In a stacker's mast, two lifting chains end at a fixed steel cross tie, and this part holds their threaded anchors. Measured from the tie's rear face and the mast's middle plane, the M16 anchor stems stand upright 16 mm behind the face and 56 mm to each side. When the hydraulic relief valve opens, each pulls upward with up to 10.6 kN. The lift cylinder, 70 mm in diameter, passes upright with its axis 63 mm behind the face and must not touch. A lug that steadies the cylinder lies on top of the part, held by two M8 screws 15 mm behind the face and 26 mm to each side. The lug reaches to 2 mm from the face. The part's underside is flush with the tie's lower edge. The maker needs 300 a year.

Two upward pulls close to a tie suggest a short shelf welded to it. I cut it from 20 mm S355 plate, 150 wide and 40 deep.

The chains pull 16 mm from the weld, so at relief the root bends with 21.2 kN × 16 mm = 339 N m. Over 150 × 20 mm that is 34 MPa. The thickness also gives the lug's M8 threads their full depth.

A square front edge would leave no room for the plate's weld. No fillet fits underneath, where plate and tie are flush, and on top the lug leaves only 2 mm. So the front edge has a bevel of 5 mm at 45 degrees along both top and bottom, to be welded full and ground flush for the lug and the nuts. Two such welds, 5 mm deep and 150 mm long, take the bending at 39 MPa, and the bevels end 2.5 mm short of the anchor holes.

The anchor holes are 17 mm, so the stems drop through freely and nuts underneath take the pull. Between them the rear edge is cut away to a circle of 80 mm about the cylinder's axis, which leaves 5 mm all round the barrel. About 10.6 mm of metal stays between this cut and the M8 holes. The rear corners are rounded to 12 mm.

The model, in FreeCAD:

```python
"""Anchor plate, with its underside at z = 0. The tie's rear face lies at y = 241, and +y points away from the tie."""

import FreeCAD as App
import Part
from FreeCAD import Vector

RAIL_W = 110
OUTER_Y = 296
RAM_Y = 304
PULLEY_X = 56
CHAIN_R = 47
ANCHOR_T = 20
ANCHOR_BEVEL = 5  # along the front edge, welded full and ground flush
BARREL_WAY = 80
LUG_SCREW = (26, 256)


def both(points):
    """The points, then their mirror images in reverse order."""
    return [*points, *[(-x, y) for x, y in reversed(points)]]


def holes(d, points):
    """Round holes through the plate."""
    return [Part.makeCylinder(d / 2, ANCHOR_T, Vector(x, y, 0)) for x, y in points]


OUTER_FRONT = OUTER_Y - RAIL_W / 2
CHAIN_Y = (RAM_Y - CHAIN_R, RAM_Y + CHAIN_R)


def make_anchor_plate():
    half_w = PULLEY_X + 19
    plate = Part.makeBox(2 * half_w, 40, ANCHOR_T, Vector(-half_w, OUTER_FRONT, 0))
    corners = [e for e in plate.Edges
               if abs(e.CenterOfMass.x) > half_w - 1 and e.CenterOfMass.y > OUTER_FRONT + 39]
    plate = plate.makeFillet(12, corners)

    plate = plate.cut(
        holes(BARREL_WAY, [(0, RAM_Y)])
        + holes(17, both([(PULLEY_X, CHAIN_Y[0])]))
        + holes(8, both([LUG_SCREW]))
    )

    front = [e for e in plate.Edges
             if abs(e.CenterOfMass.x) < 1 and e.CenterOfMass.y < OUTER_FRONT + 1]
    return plate.makeChamfer(ANCHOR_BEVEL, front)


result = make_anchor_plate()
Part.show(result)
```
